On top of the robot's elbow we want to mount the tool's air valves and pressure regulator. The part that holds them is yours.

Origin: elbow axis, x along the forearm, y towards the far side. The elbow offers two flat bosses at one level: a long one with M8 threads at (243, -38) and (243, 18), and a round one with its M8 thread at (135, -42) mm.

The valve manifold is 160 × 60 × 62 mm high, weighs 0.9 kg and has a 5.5 mm hole at each end, 144 mm apart. Its outlets sit in four columns, 32.5 mm apart, along one long side, which must face -y and stay open. The regulator, 40 mm square and 0.25 kg, hangs below the level of the bosses from one M8 screw at (324, 8), clear of the forearm's flange.

The far side is exposed to knocks. Allow for 5 g when the arm stops hard. Oil mist; 1,500 a year.

The bosses lie at one level and the regulator hangs beyond them, so a single floor can carry everything. I make it from 3 mm DC01, laser-cut and bent twice, then zinc-plated against the mist.

The floor is 300 × 110, from x = 40 to 340. It runs 97 past the front screws to reach the regulator. A flat strip would flutter there, so the far edge turns up into a wall 80 high along the whole length. It stiffens the floor and shields the valves, whose tops are 65 up. A 26 lip folded inward stiffens the wall's top edge. The near side has no wall, which leaves the outlets open.

The manifold sits over x = 55 to 215. That keeps the two front M8 screws clear of it; the third sits beside it, between two columns of outlets. Holes are 9 for M8 and 5.5 for M5.

The part in CadQuery (millimetres):

```python
"""Valve bracket. Here x runs towards the far side and y back along the forearm; the origin lies on the bosses' level, at the elbow's (190, 0)."""

import cadquery as cq

CLEAR = {4: 4.5, 5: 5.5, 6: 6.6, 8: 9, 10: 11, 12: 13.5, 16: 17.5, 20: 22}
BRACKET_X, BRACKET_W, BRACKET_H, BRACKET_T = (40, 340), 110, 80, 3
REGULATOR_AT = (324, 8)

BRACKET_SCREWS = [(243, -38), (243, 18), (135, -42)]
BRACKET_MID, BRACKET_L = sum(BRACKET_X) / 2, BRACKET_X[1] - BRACKET_X[0]
MANIFOLD_AT = (-2, 55)
MANIFOLD_L = 160
MANIFOLD_SCREWS = [(MANIFOLD_AT[0], MANIFOLD_AT[1] + sign * (MANIFOLD_L / 2 - 8)) for sign in (-1, 1)]
BRACKET_HOLES = [(y, BRACKET_MID - x, CLEAR[8]) for x, y in (*BRACKET_SCREWS, REGULATOR_AT)] + [(*at, CLEAR[5]) for at in MANIFOLD_SCREWS]

# A bent strip, with an inside radius of one thickness
part = (
    cq.Workplane("XZ")
    .moveTo(-BRACKET_W / 2, 0)
    .lineTo(BRACKET_W / 2 - 2 * BRACKET_T, 0)
    .tangentArcPoint((2 * BRACKET_T, 2 * BRACKET_T))
    .lineTo(BRACKET_W / 2, BRACKET_H - 2 * BRACKET_T)
    .tangentArcPoint((-2 * BRACKET_T, 2 * BRACKET_T))
    .lineTo(BRACKET_W / 2 - 26, BRACKET_H)
    .lineTo(BRACKET_W / 2 - 26, BRACKET_H - BRACKET_T)
    .lineTo(BRACKET_W / 2 - 2 * BRACKET_T, BRACKET_H - BRACKET_T)
    .tangentArcPoint((BRACKET_T, -BRACKET_T))
    .lineTo(BRACKET_W / 2 - BRACKET_T, 2 * BRACKET_T)
    .tangentArcPoint((-BRACKET_T, -BRACKET_T))
    .lineTo(-BRACKET_W / 2, BRACKET_T)
    .close()
    .extrude(BRACKET_L / 2, both=True)
)

for x, y, d in BRACKET_HOLES:
    part = part.cut(cq.Workplane("XY").center(x, y).circle(d / 2).extrude(BRACKET_T))

result = part
```
